Under the door of an upright laboratory freezer, this part closes the top of the machine space's front cover, carries the door switch and lets the door's cable through; 2,000 are needed a year, and the floor around is mopped. From the cabinet's centre line, the base's front wall and the cover's top edge, the cover's inner faces lie 349 mm left and right and 69 mm forward with 10 mm corners, its grille opening starts 15 mm down, its right wall is cut away 78 mm deep as far as 56 mm forward, and two upright rails end 1 mm down with outer faces 277 mm left and 107 mm right. The snap-in switch, 18 mm wide and 24 mm deep, grips up to 1.1 mm at 174 mm right and 36 mm forward; the 6.2 mm cable leaves the door 332 mm right and 32 mm forward and swings 135° about a line 368 mm right and 8 mm forward, and a block under the door passes 4.5 mm above.

The ledge has to close the cover, hold a switch and stay out of the way of a swinging cable. I cut it by laser from 1 mm DC01 and fold it on a brake, which needs no die of its own at 2,000 a year; it is spot welded into the cover and powder coated with it. The switch's hole is 18.2 × 24.2 mm. Its clips grip up to 1.1 mm, and the sheet as drawn misses that: powder adds 0.06 to 0.08 mm on each face, which makes 1 mm into 1.12 to 1.16 mm, and the clips do not catch. Before it is made, the sheet must change to 0.8 mm, with the same outside sizes; coated, that is 0.96 mm at most.

The weld tabs point down, because the door's block passes only 4.5 mm above. They are 12 mm high and so end 3 mm above the grille opening. One runs along the front and one along the left end. The right end has none, as the cover's wall is cut away there.

The cable's notch is 32 × 56 mm and open to the right, where the cable swings out. The cable's arc reaches √(36² + 24²) + 8 = 51 mm forward, and half its thickness adds 3 mm.

The part in FreeCAD (millimetres):

```python
"""Cover ledge, upside down: x points to the left, y to the back and z down from the cover's top edge."""

import math

import FreeCAD as App
import Part
from FreeCAD import Vector

W = 700
TAB = 12
COVER_Y = -70
COVER_R = 10
COVER_T = 1
DOOR_SWITCH, CABLE_NOTCH = (174, -36), (317, -56, 350)


def block(x0, x1, y0, y1, z0, z1):
    return Part.makeBox(x1 - x0, y1 - y0, z1 - z0, Vector(x0, y0, z0))


def strip(t, length):
    """A bent sheet along x, with an inside radius of t."""
    x = -length / 2
    mid = math.sqrt(0.5)
    outer, inner = 2 * t - 2 * t * mid, 2 * t - t * mid

    def line(a, b):
        return Part.LineSegment(Vector(x, *a), Vector(x, *b)).toShape()

    def arc(a, b, c):
        return Part.Arc(Vector(x, *a), Vector(x, *b), Vector(x, *c)).toShape()

    section = Part.Wire([
        line((0, TAB), (0, 2 * t)),
        arc((0, 2 * t), (outer, outer), (2 * t, 0)),
        line((2 * t, 0), (5 * t, 0)),
        line((5 * t, 0), (5 * t, t)),
        line((5 * t, t), (2 * t, t)),
        arc((2 * t, t), (inner, inner), (t, 2 * t)),
        line((t, 2 * t), (t, TAB)),
        line((t, TAB), (0, TAB)),
    ])
    return Part.Face(section).extrude(Vector(length, 0, 0))


def room(place, w, d, t):
    box = Part.makeBox(w, d, t, Vector(-w / 2, -d / 2, 0))
    return box.transformed(place.toMatrix())


def end_cap(w, front, back, r, t, sides=(-1, 1)):
    """A plate inside a skin with two round front corners; its tabs are spot welded to the skin."""
    tabs = [(App.Placement(Vector(0, front, 0), App.Rotation()), w - 2 * r - 6)]
    for s in sides:
        place = App.Placement(Vector(s * w / 2, (front + r + back) / 2, 0),
                              App.Rotation(Vector(0, 0, 1), 90 * s))
        tabs.append((place, back - front - r - 6))

    cap = block(-w / 2, w / 2, front, back, 0, t)
    corners = [e for e in cap.Edges
               if abs(e.CenterOfMass.y - front) < 0.01 and abs(e.CenterOfMass.z - t / 2) < 0.01]
    cap = cap.makeFillet(r, corners)
    for place, length in tabs:
        cap = cap.cut(room(place, length + 2, 6 * t, t))
        cap = cap.fuse(strip(t, length).transformed(place.toMatrix())).removeSplitter()
    return cap


def make_cover_floor(sides=(-1, 1)):
    return end_cap(W - 2 * COVER_T, COVER_Y + COVER_T, 0, COVER_R, COVER_T, sides)


ledge = make_cover_floor([1])
ledge = ledge.cut(block(-W / 2, -CABLE_NOTCH[0], CABLE_NOTCH[1], 0, 0, COVER_T))
switch = App.Placement(Vector(-DOOR_SWITCH[0], DOOR_SWITCH[1], 0), App.Rotation())
ledge = ledge.cut(room(switch, 18.2, 24.2, COVER_T))

result = ledge.removeSplitter()
Part.show(result)
```
